This part is the spring of one road wheel on a 30 t tracked vehicle. It lies across the hull, fixed at one end and twisted by the wheel's arm at the other.

- Fixed end: a block with an internal 20° involute spline, module 2, 36 teeth, 68.4 mm inside the teeth.
- Arm end: a hollow shaft with a like spline, 40 teeth, 76.4 mm inside the teeth and 60 mm long. The part is inserted through this shaft.
- From the block's outer face to the shaft's outer end: 2,157 mm.
- Rate: about 0.68 kNm a degree.
- Greatest twist: 46°, reached often on rubble.
- Ride height must be adjustable at assembly in steps of 1°.

Yearly need: 24. The shop has no spring-making plant, but may send work out.

Rate and length settle the shank. At 56 mm it gives the 0.68 kNm a degree, and 46° shears it with 31.3 x 10⁶ / 34,500 = about 900 N/mm². That calls for 42CrMo4 at 50 HRC, shot-peened and preset, for which DIN 2091 allows 1,020. Upsetting, hardening, peening and presetting go outside.

A preset bar may be twisted only the way it was preset, and the vehicle's two sides twist theirs opposite ways. Unmarked, the bars would all look alike, and one on the wrong side would sag or crack early. So of the 24, twelve are preset each way, and each has its side and an arrow for its twist etched on the arm end's face. Seen on that face, the arm twists the bar clockwise on the vehicle's right and anticlockwise on its left.

The heads are upset on the bar, so the whole length need not be cut down from thick stock. Then they are hobbed, and the shank and necks are ground after hardening.

- The 36-tooth head measures 76 mm over its teeth and passes through the 76.4 mm opening of the arm's spline.
- One tooth is 10° at that end and 9° at the other. Moving both by one tooth shifts the arm by 1°. For that the bar must be drawn out of its splines, and its end lies 0.5 mm inside the shaft, where a plain face would leave nothing to pull on. So the arm end has an M16 thread for a puller in its middle, 30 mm deep. It is tapped before hardening, as 50 HRC is too hard for a tap, and its core hole ends 36 mm deep, well within the 60 mm head.
- Each head runs into the shank by a 15° cone and a 90 mm radius, which spreads the stress. The cone starts just below the tooth roots, so the hob runs out freely.
- The bar is 2,156 mm long, which leaves 0.5 mm at each end.

The model, in CadQuery:

```python
"""Torsion bar; z runs from its fixed end to the arm's. The smaller head passes through the arm shaft's spline on its way to the block."""

from math import acos, cos, degrees, radians, sin, tan
import cadquery as cq


def polar(radius, angle):
    return radius * cos(radians(angle)), radius * sin(radians(angle))


def spaced(first, last, count):
    return [first + (last - first) * k / (count - 1) for k in range(count)]


def involute_teeth(plane, module, teeth, tip, root, backlash):
    """Teeth of 20 degrees on a core, the first on +u; tip and root in modules from the pitch circle."""
    pitch = module * teeth / 2
    base = pitch * cos(radians(20))
    unwound = lambda r: degrees(tan(acos(min(base / r, 1))) - acos(min(base / r, 1)))
    half = lambda r: 90 / teeth - degrees(backlash / 2 / pitch) + unwound(pitch) - unwound(r)
    low, top = pitch - root * module, pitch + tip * module
    radii = spaced(max(base, low), top, 3)
    profile = plane.moveTo(*polar(low, -half(low)))
    for k in range(teeth):
        middle = 360 * k / teeth
        rise, fall = ([polar(r, middle + way * half(r)) for r in radii] for way in (-1, 1))
        if k:
            profile = profile.lineTo(*polar(low, middle - half(low)))
        if low < base:
            profile = profile.lineTo(*rise[0])
        profile = profile.threePointArc(rise[1], rise[2]).lineTo(*fall[2]).threePointArc(fall[1], fall[0])
        if low < base:
            profile = profile.lineTo(*polar(low, middle + half(low)))
    return profile.close()


def spline(plane, module, teeth):
    return involute_teeth(plane, module, teeth, 1, 1.25, SPLINE_PLAY)


SPLINE_PLAY = 0.05
TUB = 1000  # inner half width of the lower hull
ARM_INNER = 1085
ARM_THICK = 60
WELD_LAND = 12
TRUNNION_END = ARM_INNER + ARM_THICK + WELD_LAND
TORSION_BAR = 56
INNER_SPLINE = (2, 36)
OUTER_SPLINE = (2, 40)
BAR_HEADS = (70, 60)
TORSION_LENGTH = TUB + TRUNNION_END - 1
BAR_TAPER, BAR_BLEND = 15, 90  # DIN 2091: each head runs into the shank by a cone and a radius
PULLER_THREAD, PULLER_CORE = (16, 30), (14, 36)  # M16 in the arm end, tapped before hardening: diameter, depth


def bar_neck(module, teeth, head):
    """(r, z) from a head's inner face to the shank: the cone's two ends and the end of the blend. The cone starts just under the spline's root, so that the hob runs out freely."""
    r, root = TORSION_BAR / 2, module * (teeth / 2 - 1.5)
    taper = radians(BAR_TAPER)
    corner = head + (root - r) / tan(taper)
    reach = BAR_BLEND * tan(taper / 2)
    return [(root, head), (r + reach * sin(taper), corner - reach * cos(taper)), (r, corner + reach)]


inner, outer = (bar_neck(*teeth, head) for teeth, head in zip((INNER_SPLINE, OUTER_SPLINE), BAR_HEADS))
outer = [(r, TORSION_LENGTH - z) for r, z in reversed(outer)]

shank = (
    cq.Workplane("XZ")
    .moveTo(0, inner[0][1])
    .lineTo(*inner[0])
    .lineTo(*inner[1])
    .tangentArcPoint(inner[2], relative=False)
    .lineTo(*outer[0])
    .tangentArcPoint(outer[1], relative=False)
    .lineTo(*outer[2])
    .lineTo(0, outer[2][1])
    .close()
    .revolve(360, (0, 0, 0), (0, 1, 0))
)
arm_end = cq.Workplane("XY", origin=(0, 0, TORSION_LENGTH))
inner_head = spline(cq.Workplane("XY"), *INNER_SPLINE).extrude(BAR_HEADS[0])
outer_head = spline(arm_end, *OUTER_SPLINE).extrude(-BAR_HEADS[1])
bar = shank.union(inner_head).union(outer_head)

# Beside the thread, the face is etched with the bar's side and an arrow for its twist
for diameter, depth in (PULLER_THREAD, PULLER_CORE):
    bar = bar.cut(arm_end.circle(diameter / 2).extrude(-depth))

result = bar
```
